The wrist body of a robot arm swings between two cheeks 80 mm apart, within 115 mm of its bend axis, and houses a motor 40 mm square that reaches 58 mm behind that axis, with sockets out to 33 mm on both sides square to it. From the centre of the bend axis, a drive hub seats 36 mm to the right with a 10 mm spigot, and six M4 screws and a 5 mm pin in seven equal places on a 21 mm circle; a hollow 28.06 mm trunnion is pressed in 36 mm to the left. A reducer plate, 84 by 76 mm, lies 38 mm ahead with M5 screws at (±35, ±31) and 4 mm dowels at (22, 33) and (−24, −33), given square to and along the axis, and a tail cover has M4 screws at (±33.5, ±29.5); a line on the left cheek, straight above the axis, marks the zero of the bend, peak torque is 35 N m, splashes must stay out, and 1,500 are needed a year.

Weight here loads every joint behind it, so the body is an aluminium box: A356, gravity die cast round a sand core and milled from four sides. It is 84 by 76 mm at the front and 104 mm long, and 1.1° of draft narrows it to the tail. That leaves 2 mm to each cheek.

The room is 70 by 57 mm with bevelled corners and open at both ends. It clears the sockets by 2 mm, and the motor goes in from the front with its plate. The tail stands 8 mm behind the motor, and its opening gives access to the plugs.

The two bend-axis seats are spot-faced at 36 mm, with 7.5 mm of wall behind them. The pin passes 35 / 0.0105 = 3.3 kN into about 7 mm of that wall, or 3330 / (5 × 7) = 95 MPa, before the grip of the six screws takes its share. The front screws have 12 mm of thread.

The model, in CadQuery:

```python
"""Wrist body. The origin is the centre of the bend axis; z points ahead, y to the right along the axis, and x up."""

import math
import cadquery as cq


def polar(r, angle):
    return r * math.cos(math.radians(angle)), r * math.sin(math.radians(angle))


def spaced(count, first=0):
    return tuple(first + k * 360 / count for k in range(count))


def four(u, v):
    return [(u, v), (-u, v), (-u, -v), (u, -v)]


PITCH = {4: 0.7, 5: 0.8}
TAP_DRILL = {4: 3.3, 5: 4.2}
LEAD_IN = 0.5
DOWEL = 4
MARK_W = 2
COVER_STOCK = 2
WRIST_X = 42
WRIST_Y = 38
WRIST_TOP = 38
WRIST_TAIL = -66
WRIST_SEAT_Y = 36
WRIST_ROOM_Y = 28.5
WRIST_ROOM = [(35, -20), (35, 20), (25, WRIST_ROOM_Y), (-25, WRIST_ROOM_Y), (-35, 20), (-35, -20), (-25, -WRIST_ROOM_Y), (25, -WRIST_ROOM_Y)]
HUB_SPIGOT, HUB_PCD, TRUNNION_SPIGOT = 10, 21, 28
RING_PIN, (RING_PIN_ANGLE, *HUB_ANGLES) = 5, spaced(7)  # the pin carries the torque from the drive hub into the wrist; the screws clamp the hub
RING_PIN_AT = polar(HUB_PCD / 2, RING_PIN_ANGLE)
J6_PLATE_SCREWS, J6_PLATE_DOWELS, TAIL_SCREWS = four(35, 31), [(22, 33), (-24, -33)], four(33.5, 29.5)
J6_PLATE = cq.Sketch().rect(2 * WRIST_X, 2 * WRIST_Y).vertices().fillet(7)
CAST_LENGTH = WRIST_TOP - WRIST_TAIL + 2 * COVER_STOCK


def wrist_body_blank():
    """As cast: a box that narrows to the tail."""
    top = cq.Plane(origin=(0, 0, WRIST_TOP + COVER_STOCK), xDir=(1, 0, 0), normal=(0, 0, -1))
    return cq.Workplane(top).placeSketch(J6_PLATE).extrude(CAST_LENGTH, taper=1.1)


def wrist_room():
    return (
        cq.Workplane("XY", origin=(0, 0, WRIST_TAIL - COVER_STOCK))
        .polyline(WRIST_ROOM)
        .close()
        .extrude(CAST_LENGTH)
        .edges("|Z")
        .fillet(4)
    )


def wrist_bore(side, spigot):
    """The spot face and the spigot bore with its lead-in, on the +y or -y side."""
    r = spigot / 2
    profile = [
        (0, WRIST_Y + 1),
        (23, WRIST_Y + 1),
        (23, WRIST_SEAT_Y),
        (r + LEAD_IN, WRIST_SEAT_Y),
        (r, WRIST_SEAT_Y - LEAD_IN),
        (r, WRIST_ROOM_Y),
        (0, WRIST_ROOM_Y),
    ]
    return (
        cq.Workplane("XY")
        .polyline([(x, side * y) for x, y in profile])
        .close()
        .revolve(360, (0, 0), (0, 1))
    )


wrist = (
    wrist_body_blank()
    .cut(wrist_room())
    .intersect(
        cq.Workplane("XY", origin=(0, 0, WRIST_TAIL))
        .box(100, 100, WRIST_TOP - WRIST_TAIL, centered=(True, True, False))
    )
    .cut(wrist_bore(1, HUB_SPIGOT))
    .cut(wrist_bore(-1, TRUNNION_SPIGOT))
)

# witness line
wrist = wrist.cut(
    cq.Workplane("XZ", origin=(WRIST_X - 3, -WRIST_Y, 0))
    .slot2D(6 + MARK_W, MARK_W)
    .extrude(-4)
)

# drive hub screws and pin
wrist = (
    wrist.copyWorkplane(cq.Workplane("XZ", origin=(0, WRIST_SEAT_Y, 0)))
    .pushPoints([polar(HUB_PCD / 2, a) for a in HUB_ANGLES])
    .circle(4 / 2)
    .cutBlind(WRIST_SEAT_Y - WRIST_ROOM_Y)
    .pushPoints([RING_PIN_AT])
    .circle(RING_PIN / 2)
    .cutBlind(WRIST_SEAT_Y - WRIST_ROOM_Y)
)

# top taps and dowel holes
wrist = (
    wrist.copyWorkplane(cq.Workplane("XY", origin=(0, 0, WRIST_TOP)))
    .pushPoints(J6_PLATE_SCREWS)
    .circle(5 / 2)
    .cutBlind(-12)
    .pushPoints(J6_PLATE_SCREWS)
    .circle(TAP_DRILL[5] / 2)
    .cutBlind(-(12 + 2 * PITCH[5]))
    .pushPoints(J6_PLATE_DOWELS)
    .circle(DOWEL / 2)
    .cutBlind(-6)
    .pushPoints(J6_PLATE_DOWELS)
    .circle((DOWEL - 0.2) / 2)
    .cutBlind(-7)
)

# tail taps
wrist = (
    wrist.copyWorkplane(cq.Workplane("XY", origin=(0, 0, WRIST_TAIL)))
    .pushPoints(TAIL_SCREWS)
    .circle(4 / 2)
    .cutBlind(8)
    .pushPoints(TAIL_SCREWS)
    .circle(TAP_DRILL[4] / 2)
    .cutBlind(8 + 2 * PITCH[4])
)

result = wrist
```
